Around the moving platform of a small positioning stage, the frame's top is open and would let dirt fall into fine slots; this part closes that gap and is seen by the user. It lies in a recess 38.7 × 34.2 mm and 0.3 mm deep, with 2.6 mm corners, and may not rise above the frame. Measured from the recess's centre, the opening below spans x = ±17.5 and y = −13.1 to 16.3 mm, widening to x = ±18.75 mm between y = 4.4 and 7.9 mm, and the platform, 30 mm in x and 25 mm in y, passes up through the middle and can move 0.28 mm either way along y without touching. The part must be earthed to the frame; 600 are needed a year, for clean-room air.

A flat ring does the whole job, so it is laser-cut from 0.25 mm stainless steel 304 and electropolished. A 0.3 mm sheet would take up the recess's whole depth and leave none for the epoxy under it, whose film of 0.02 to 0.05 mm would lift the ring above the frame by about as much. With 0.25 mm, sheet and film together come to 0.27 to 0.30 mm, so the ring lies between flush and 0.03 mm below the frame.

The outline is 38.5 × 34 mm with 2.5 mm corners, 0.1 mm clear of the recess all round. The window is 30.6 × 25.8 mm. That leaves 0.3 mm beside the platform and 0.4 mm along its travel, of which 0.12 mm remains when the platform has moved its full 0.28 mm, if the ring is bonded centrally.

The ring rests on 1.75 mm of frame at each side, but on only 0.7 mm along the back, and on 0.5 mm for a length of 3.5 mm at each side, where the opening widens and comes closest to the edge. Conductive epoxy on the bare seat holds it and earths it, with no screw heads on the visible face.

CAD program (CadQuery, mm):

```python
"""Border."""

import cadquery as cq

BORDER_W, BORDER_L, BORDER_R = 38.5, 34, 2.5
WINDOW_W, WINDOW_L = 30.6, 25.8
SHEET = 0.25  # leaves 0.05 of the recess's depth for the epoxy

result = (
    cq.Workplane("XY")
    .rect(BORDER_W, BORDER_L)
    .extrude(SHEET)
    .edges("|Z")
    .fillet(BORDER_R)
    .cut(cq.Workplane("XY").rect(WINDOW_W, WINDOW_L).extrude(SHEET))
)
```
